The lower end of a cutout's fuse tube, 25 mm in diameter, needs a fitting that joins it to a swinging hinge piece and leaves the tube's mouth open for exhaust gas. Take the tube's axis and lower end as datum. A 6 mm pin crosses 24 mm toward the insulator and 18 mm up, through a hinge knuckle 12 mm wide and 7 mm in radius. The hinge piece's flat front, 33 mm from the axis, must stop the tube turning one way; it is solid from 3 mm below the tube's end to 2 mm above. Turning the other way, with 0.84 N m, is blocked by a lever's two horns, 28.6 mm from the axis and 6.5 to 10 mm below the end. The lever itself, swinging up, must stop against the fitting between horns and hinge piece, 10 mm below the end. The tube has a blind hole, 3.8 mm wide and 3 deep, 8 mm up on its outer side. 20,000 a year, outdoors.

Barrel, fork and stop belong in one casting, so that their positions cannot drift apart. It is investment cast in aluminium bronze, which stands weather and hot gas; then the bore and pin holes are machined.

The barrel is 36 mm long and 31 across, bored to 25.2 for an epoxy film of 0.1 mm. A 3 mm grooved pin, driven through a small cast pad into the tube's blind hole, backs up the bond. The tube's end stands 2 mm below the barrel, so its mouth stays clear.

Two ears, 5.7 mm thick and 12.6 apart, take the knuckle with 0.6 mm of play. Below them a finger 24 mm wide and 4 thick reaches down between hinge piece and horns, with 0.4 mm to spare. Its tip, 10 mm below the tube's end, stops the lever. The horns meet it about 27 mm below the pin, so they push with 0.84 / 0.027 = 31 N. That bends the finger by only a few MPa.

The part in build123d (millimetres):

```python
"""Lower ferrule. With stock: the casting, before it is bored and drilled.

The origin is on the tube's axis at the barrel's lower end, 2 mm above the tube's end; +x points to the insulator.
The fork is drawn from the hinge piece's own pivot, 42 mm toward the insulator and 11 mm below the tube's end.
"""

from build123d import *

TUBE_X = -157
PIVOT_X, PIVOT_Z = -115, -184
CORNER_R = 3
BODY_FRONT = -9
TOGGLE_X = -18
TOGGLE_Z = 29
KNUCKLE_R = 7
TOGGLE_HOLE = 6.2
FINGER_X = -13
FINGER_Z = 1
FINGER_BRACE = 6
TUBE_D = 25
FERRULE_D, FERRULE_BORE = 31, 25.2
LOWER_Z = -171
LOWER_L = 36
LOWER_PINS = (6,)
PAD_W = 8
PAD_H = 2.5
FORK_W, FORK_GAP, FORK_FLOOR, HEEL_Z = 24, 12.6, 19, 11.5  # the last two are heights from the hinge piece's pivot
EDGE = 1
DRIVE_PIN_D = 3
UP, DOWN = (Align.CENTER, Align.CENTER, Align.MIN), (Align.CENTER, Align.CENTER, Align.MAX)
PAD_X = FERRULE_D / 2 + PAD_H
FORK_PIVOT = PIVOT_X - TUBE_X, PIVOT_Z - LOWER_Z
stock = 0

root, foot, back, top = -FORK_PIVOT[0], -FORK_PIVOT[1] + EDGE, TOGGLE_X + KNUCKLE_R, TOGGLE_Z + KNUCKLE_R
with BuildPart() as ferrule:
    with BuildSketch(Plane.XZ.shift_origin((FORK_PIVOT[0], 0, FORK_PIVOT[1]))) as fork:  # ears, and the finger that stops the tube's turning about the pin
        Polygon((root, top), (root, foot), (FINGER_X - FINGER_BRACE, foot), (FINGER_X, foot - FINGER_BRACE), (FINGER_X, FINGER_Z),
                (BODY_FRONT, FINGER_Z), (BODY_FRONT, HEEL_Z), (back, HEEL_Z + BODY_FRONT - back), (back, top), align=None)
        fillet(fork.vertices().sort_by_distance((back, top))[0], KNUCKLE_R)
        fillet(fork.vertices().sort_by(Axis.Y)[:3], EDGE)
    extrude(amount=FORK_W / 2, both=True)
    with BuildSketch(*fork.workplanes):
        Polygon((root, top), (root, FORK_FLOOR), (BODY_FRONT + HEEL_Z - FORK_FLOOR, FORK_FLOOR), (BODY_FRONT, HEEL_Z), (BODY_FRONT, top), align=None)
    extrude(amount=FORK_GAP / 2, both=True, mode=Mode.SUBTRACT)
    with BuildPart() as barrel:
        Cylinder(FERRULE_D / 2, LOWER_L, align=UP)
        fillet(barrel.edges().filter_by(GeomType.CIRCLE), EDGE)
    fillet([ferrule.edges().filter_by(Axis.Z).sort_by_distance((TUBE_D / 2, y, LOWER_L / 3))[0] for y in (FORK_W / 2, -FORK_W / 2)], CORNER_R)
    with Locations([Location((0, 0, z), (0, -90, 0)) for z in LOWER_PINS]):
        Cylinder(PAD_W / 2, PAD_X, align=UP)
    Hole(FERRULE_BORE / 2 - stock)
    with Locations((0, 0, LOWER_L)):  # lead-in for the glued tube
        Cone(TUBE_D / 2 - 2 * EDGE, TUBE_D / 2 + EDGE, 3 * EDGE, align=DOWN, mode=Mode.SUBTRACT)
    if not stock:
        with Locations(*fork.workplanes), Locations((TOGGLE_X, TOGGLE_Z)):
            Hole(TOGGLE_HOLE / 2)
        with Locations([Location((0, 0, z), (0, -90, 0)) for z in LOWER_PINS]):
            Cylinder(DRIVE_PIN_D / 2, FERRULE_D, align=UP, mode=Mode.SUBTRACT)

result = ferrule.part
```
